- A clamp bar that bridges a tank's oval manway from outside. A bolt through its middle pulls the inside cover shut.
- It stands on the flat face of a ring. On the bar's line, 92 mm from the oval's centre, the opening is 270 mm high and the ring 311 mm over its outer edges. The opening narrows away from the centre: 28.5 mm further out it is 244 mm high.
- Bolt 19.05 mm, washer 37.3 mm; 20 kN when tightened.
- At full pressure the cover moves about 1 mm outward and the bolt goes slack. The bar must not slip off or swing aside.
- Lifted off by hand once a year. 1,000 a year.

The load is a beam's: 20 kN in the middle, held at the ends. A channel, open toward the tank, carries that with little weight, and pressing suits 1,000 a year. It is P355, 9.53 mm thick, drawn in stages with anneals between, then trimmed and pierced.

It is 310 mm long, to reach the ring's outer edge, and 57 mm wide. The height grows from 22 mm at the toes to 76 mm in the middle, as the bending does. With the toes taken at 150 mm, the middle section sees 10,000 × 150 = 1.5 kN m, about 67 MPa. Local peaks may reach 180 MPa, an estimate still to be tested.

Over the middle 236 mm the sides run 6 mm deeper, into the opening. When the bolt goes slack, these steps catch the ring's bore. They clear it by 4 mm at the tightest corner.

The 21 mm hole is in a flat top. Rounded edges leave that 25 mm wide, so the washer bears mostly lengthwise.

The model, in FreeCAD:

```python
"""Yoke. A pressed channel, arched and closed at its ends; its toes stand on z = 0."""

from math import atan2, cos, sin, tan

import FreeCAD as App
import Part
from FreeCAD import Vector

YOKE_L = 310
YOKE_W = 57
YOKE_H = 76
YOKE_EDGE = 16
YOKE_T, YOKE_TOE, YOKE_FLAT, YOKE_CROWN, YOKE_HOLE = 9.53, 22, 80, 80, 21
KEY_L, KEY_H = 236, 6  # a yoke's sides step into the ring, so that it can't swivel or slip while pressure unloads its bolt


def yoke_form(inset, below):
    """What lies within the yoke's outer face or, one thickness in, its inner face."""
    slope = atan2(YOKE_H - YOKE_TOE, (YOKE_L - YOKE_FLAT) / 2)
    flat, top = YOKE_FLAT / 2 - inset * tan(slope / 2), YOKE_H - inset
    eave, low = flat + YOKE_L * cos(slope), top - YOKE_L * sin(slope)

    # slot with round ends, lengthwise along y
    side, straight, end = YOKE_W / 2 - inset, (YOKE_L - YOKE_W) / 2, YOKE_L / 2 - inset
    a = Vector(side, -straight, -below)
    b = Vector(side, straight, -below)
    c = Vector(-side, straight, -below)
    d = Vector(-side, -straight, -below)
    slot = Part.Wire([
        Part.LineSegment(a, b).toShape(),
        Part.Arc(b, Vector(0, end, -below), c).toShape(),
        Part.LineSegment(c, d).toShape(),
        Part.Arc(d, Vector(0, -end, -below), a).toShape(),
    ])
    body = Part.Face(slot).extrude(Vector(0, 0, YOKE_H + below))

    # roof profile, its two upper corners rounded
    crown = YOKE_CROWN - inset
    tangent = crown * tan(slope / 2)
    start = flat - tangent
    arc = [
        (start, top),
        (start + crown * sin(slope / 2), top - crown + crown * cos(slope / 2)),
        (flat + tangent * cos(slope), top - tangent * sin(slope)),
    ]
    right = [Vector(-YOKE_W, y, z) for y, z in arc]
    left = [Vector(-YOKE_W, -y, z) for y, z in arc]
    eave_right, eave_left = Vector(-YOKE_W, eave, low), Vector(-YOKE_W, -eave, low)
    roof = Part.Wire([
        Part.LineSegment(eave_right, right[2]).toShape(),
        Part.Arc(right[2], right[1], right[0]).toShape(),
        Part.LineSegment(right[0], left[0]).toShape(),
        Part.Arc(left[0], left[1], left[2]).toShape(),
        Part.LineSegment(left[2], eave_left).toShape(),
        Part.LineSegment(eave_left, eave_right).toShape(),
    ])
    form = body.common(Part.Face(roof).extrude(Vector(2 * YOKE_W, 0, 0))).removeSplitter()

    # the rim of the roof, without the lines that cross it along x
    rim = [e for e in form.Edges if e.BoundBox.ZMin > 1 and e.BoundBox.YLength > 1]
    return form.makeFillet(YOKE_EDGE - inset, rim)


yoke = yoke_form(0, KEY_H).cut(yoke_form(YOKE_T, KEY_H + 1))
for y in (-(KEY_L + YOKE_W) / 2, (KEY_L + YOKE_W) / 2):
    yoke = yoke.cut(Part.makeBox(2 * YOKE_W, YOKE_W, KEY_H, Vector(-YOKE_W, y - YOKE_W / 2, -KEY_H)))
yoke = yoke.cut(Part.makeCylinder(YOKE_HOLE / 2, 2 * YOKE_H))

result = yoke.removeSplitter()
Part.show(result)
```
